In a welding robot's wrist, this piece tilts in a fork and carries the spinning tool flange. Take the crossing of tilt axis (y) and tool axis (x) as origin. The fork is 57 mm wide inside and its floor lies 66 mm behind. A journal piece bolts to each side at y = ±27 with eight M4 screws on a 48 mm circle, and its 41.46 mm pilot reaches in to 23. Two tool bearings, 47 mm across, lie from x = 38 to 62 with a 0.5 mm shim behind them; a seal retainer closes them at x = 64, on four M3 screws on a 57 mm circle. A pair of bevel gears, 40.8 mm across their tips, meets at the origin in grease. The drive tilts it with up to 62 Nm, and a stop puts 150 N on the tool, up to 223 mm from the origin. A two-pin gauge finds the zero pose: one pin enters a pit on top of the fork's cheek, at x = 0, y = 34.5, z = 57, the other a pit in this piece. Quantity: 1,000 a year.

Nearly everything inside is given, so the question is how little metal can surround it. Between the fork's cheeks I keep 54 mm, 1.5 mm free on each side. That leaves only 3.5 mm between the 47 mm bearing seat and the flat sides, and short M4 threads must carry the drive: 62 / (8 x 0.024) = 323 N each. Ductile iron suits thin walls and short threads better than aluminium, and so close to the tilt axis its weight costs little torque.

The shape is two crossing cylinders, 66 and 64 mm across, sand cast and milled from three sides; only the gauge's pit is drilled from a fourth, above. One 41.5 mm bore runs straight through, so both pilots share a line and the bevel gear passes with 0.3 mm all round. The bearing seat ends at x = 37.5, which leaves the shim its place; behind it a 42.5 mm bore clears the second gear. The two M4 holes nearest the nose on each side cut 0.7 mm into that bore, so I have their screws set with thread locker, which keeps the grease in; the threads are degreased first, and the grease is filled in afterwards.

The part in build123d (millimetres):

```python
"""Tilt housing."""

import math
from functools import cache
from build123d import *

def polar(radius, angle, about=(0, 0)):
    return about[0] + radius * math.cos(math.radians(angle)), about[1] + radius * math.sin(math.radians(angle))


def bolt_circle(diameter, count, start=0, about=(0, 0)):
    return [polar(diameter / 2, start + 360 * k / count, about) for k in range(count)]


LEFT, RIGHT = 1, -1
DRAFT = 1.5
LEAD_IN = 0.5
SHIM = 0.5  # nominal; picked from the measured depths, so that the retainer clamps both bearings' outer rings
MARK_D, MARK_DEPTH = 3.5, 2  # zero marks: two pits, one on each side of a joint, take a two-pin gauge in the zero pose
TILT_HALF, TILT_R, TILT_NOSE, SPINDLE_SEAT = 27, 32, 64, 38
TILT_BORE = 41.5
TILT_BOLTS, RETAINER_BOLTS = bolt_circle(48, 8, 22.5), bolt_circle(57, 4, 45)


def z_axis(x=0, y=0, on=Plane.XY):
    return Plane(on.from_local_coords((x, y, 0)), x_dir=on.x_dir, z_dir=on.z_dir)


def y_axis(x=0, z=0, side=LEFT):
    return Plane((x, 0, z), x_dir=(1, 0, 0), z_dir=(0, side, 0))


def x_axis(y=0, z=0):
    return z_axis(y, z, Plane.YZ)


def figure(*corners):
    """A closed figure through corners (x, y), or (x, y, r) where it is rounded."""
    with BuildSketch() as sketch:
        with BuildLine():
            Polyline([corner[:2] for corner in corners], close=True)
        make_face()
        for x, y, radius in (corner for corner in corners if len(corner) == 3):
            fillet(sketch.vertices().sort_by_distance((x, y, 0))[0], radius)
    return sketch.sketch


def oblong(x0, x1, y0, y1, radius=0):
    return figure(*[(x, y, radius) if radius else (x, y) for x, y in ((x0, y0), (x1, y0), (x1, y1), (x0, y1))])


def discs(spots, diameter):
    with BuildSketch() as sketch:
        with Locations(*spots):
            Circle(diameter / 2)
    return sketch.sketch


def pad(sketch, start, end, on=Plane.XY, draft=0.0, mode=Mode.ADD):
    """Extrudes a sketch between two heights over a plane."""
    way = on.z_dir * math.copysign(1, end - start)
    faces = [face if face.normal_at().dot(way) > 0 else -face for face in (on.offset(start) * sketch).faces()]
    return extrude(faces, abs(end - start), dir=way, taper=draft, mode=mode)


def pocket(sketch, start, end, on=Plane.XY, draft=0.0):
    pad(sketch, start, end, on, draft, Mode.SUBTRACT)


def across(sketch, y0, y1, draft=0.0, mode=Mode.ADD):
    """Extrudes a side view, drawn in X and Z, from y0 to y1."""
    return pad(sketch, -y0, -y1, Plane.XZ, draft, mode)


def holes(spots, diameter, start, end, on=Plane.XY):
    pocket(discs(spots, diameter), start, end, on)


def turned(half_section, on=Plane.XY, mode=Mode.ADD):
    """Revolves a half section, drawn in radius and height, about a plane's normal."""
    revolve((on.location * Plane.XZ.location * half_section).faces(), Axis(on.origin, on.z_dir), mode=mode)


def stepped(start, steps, lead, inside, far_lead):
    """The half section of steps (diameter, up to), with a lead-in on each edge that stands out."""
    way, sign = math.copysign(1, steps[0][1] - start), -1 if inside else 1
    radii = [d / 2 for d, _ in steps]
    corners, z = [(0, start)], start
    for k, (d, end) in enumerate(steps):
        r = d / 2
        first = lead and (k == 0 or sign * (r - radii[k - 1]) > 1.5 * lead)
        last = lead and (far_lead if k == len(steps) - 1 else sign * (r - radii[k + 1]) > 1.5 * lead)
        corners += [(r - sign * lead, z), (r, z + way * lead)] if first else [(r, z)]
        corners += [(r, end - way * lead), (r - sign * lead, end)] if last else [(r, end)]
        z = end
    return figure(*corners, (0, z))


def bore(start, *steps, on=Plane.XY, lead=LEAD_IN, through=False, then=None):
    """A stepped bore with lead-ins; then: a plain clearance (diameter, up to) behind it."""
    turned(stepped(start, steps, lead, True, through), on, Mode.SUBTRACT)
    if then:
        holes([(0, 0)], then[0], start, then[1], on)


def zero_mark(spot, outward=(0, 0, 1)):
    holes([(0, 0)], MARK_D, 2, -MARK_DEPTH, Plane(spot, z_dir=outward))


@cache
def tilt_body(half=TILT_HALF):
    with BuildPart() as body:
        for side in (LEFT, RIGHT):
            across(discs([(0, 0)], 2 * TILT_R + 2), 0, side * half, DRAFT)
        pad(discs([(0, 0)], 2 * TILT_R), 0, TILT_NOSE, Plane.YZ)
        pad(oblong(-40, TILT_NOSE, -half, half), -40, 40, mode=Mode.INTERSECT)
    return body.part


with BuildPart() as housing:
    add(tilt_body())
    bore(TILT_HALF, (TILT_BORE, -TILT_HALF), on=y_axis(), through=True)
    bore(TILT_NOSE, (47, SPINDLE_SEAT - SHIM), on=x_axis(), then=(42.5, 11))
    for side in (LEFT, RIGHT):
        holes(TILT_BOLTS, 4, TILT_HALF, TILT_HALF - 7.7, y_axis(side=side))  # the two nearest the nose cut into the greased bore; thread locker seals their screws
    zero_mark((0, TILT_HALF - 12, TILT_R + 0.5))
    holes(RETAINER_BOLTS, 3, TILT_NOSE, TILT_NOSE - 8, Plane.YZ)

result = housing.part
```
